This cover closes one end of an electrics pod on an outdoor carrier, and a camera mast stands on it. Datum: p outward from the inner rail, v from the pod's middle toward this end.

- Surrounding tube faces: p = 0, p = 302, and a slant from (0, 689) to (302, 353). The neighbouring lid ends at v = 179.
- It is pressed onto a foam gasket by seven M4 countersunk screws (DIN 965) in steel stops, at (45, 188), (151, 188), (257, 188), (9, 420), (293, 300), (25, 647) and (165, 492).
- The mast's steel foot lies on top, bedded on sealant. Four M6 screws with O-rings under their heads pass through to steel bosses that press against the underside, at (84, 434), (112, 434), (81, 364) and (115, 364). These carry the mast's load.
- A 6 mm cable in a 12 mm grommet passes at (98, 392).
- No screw head of its own may stand more than 0.5 mm proud and catch straps.
- The vehicle is close to its weight limit. 200 a year.

The mast's load goes from foot to boss in a straight line, so the cover is only clamped there. It has to keep water out and stay flat between its screws. That allows aluminium: in 5052 at 2.5 mm it weighs about 0.67 kg, where steel as thick would weigh 2 kg.

The outline keeps 2 mm from the tubes and from the lid, so coated edges don't rub and the cover lifts out. The corners are rounded by 2 mm.

The seven screw holes are 4.5 mm with 7.5 mm countersinks. These sink 1.5 mm deep and leave 1 mm of straight hole, which is why the sheet isn't thinner. The foot's holes are 6.6 mm and the grommet's is 12 mm.

The blank is laser cut, then drilled and countersunk from above. That gives the plate a hand: it can't be turned over for the pod's other end. Powder coating finishes it.

CAD program (FreeCAD, mm):

```python
"""Mast deck. X is the brief's p and Y is -v; the underside lies at Z = 0, and the countersinks are on top."""

import math

import FreeCAD as App
import Part
from FreeCAD import Vector

TUBE = 25
BASKET_X = 345
TOP_END = 726
POD_X, POD_WIDTH, POD_ANGLE = BASKET_X + TUBE, 327, 42
SEAM_V = 180
SEAM_GAP = 2
DECK_T = 2.5
POD_MIDDLE = (POD_WIDTH - TUBE) / 2
COUNTERSINK_D = 7.5
MAST_X = 468
MAST_Y = -412
FOOT_SCREWS = ((-14, -22), (14, -22), (-17, 48), (17, 48))
MAST_CABLE_Y = 20


def sind(angle):
    return math.sin(math.radians(angle))


def tand(angle):
    return math.tan(math.radians(angle))


def holes(points, d):
    """Cutters for holes right through the deck."""
    return [Part.makeCylinder(d / 2, DECK_T + 2, Vector(x, y, -1)) for x, y in points]


def pod_edge(p, inset):
    """The v of a line that runs so far inside the pod's slanted edge."""
    return TOP_END - p / tand(POD_ANGLE) - inset / sind(POD_ANGLE)


def pod_end(inner, inset, v):
    """The corners of a pod's end beyond v."""
    outer = POD_WIDTH - inset
    return [(inner, v), (outer, v), (outer, pod_edge(outer, inset)), (inner, pod_edge(inner, inset))]


FOOT_IN_POD = (MAST_X - POD_X, -MAST_Y)
DECK_SCREWS = [(p, SEAM_V + 8) for p in (45, POD_MIDDLE, 2 * POD_MIDDLE - 45)] + [(9, 420), (2 * POD_MIDDLE - 9, 300)] + [(p, pod_edge(p, TUBE + 9)) for p in (25, 165)]


def shifted(points, at, flip=1):
    return [(at[0] + x, at[1] + flip * y) for x, y in points]


hand = -1
more_holes = ((shifted(FOOT_SCREWS, FOOT_IN_POD, -1), 6.6), (shifted([(0, MAST_CABLE_Y)], FOOT_IN_POD, -1), 12))


def handed(points):
    return [(p, hand * v) for p, v in points]


corners = [Vector(x, y, 0) for x, y in handed(pod_end(SEAM_GAP, TUBE + SEAM_GAP, SEAM_V + SEAM_GAP / 2))]
plate = Part.Face(Part.makePolygon(corners + corners[:1])).extrude(Vector(0, 0, DECK_T))
plate = plate.makeFillet(2, [e for e in plate.Edges if e.BoundBox.ZLength > DECK_T / 2])

cutters = holes(handed(DECK_SCREWS), 2 * 2.25)
sink = COUNTERSINK_D / 2 - 2.25  # depth of a 90 degree countersink
for x, y in handed(DECK_SCREWS):
    cutters.append(Part.makeCone(2.25, COUNTERSINK_D / 2, sink, Vector(x, y, DECK_T - sink)))
for points, d in more_holes:
    cutters += holes(handed(points), d)

for cutter in cutters:
    plate = plate.cut(cutter)

result = plate.removeSplitter()
Part.show(result)
```
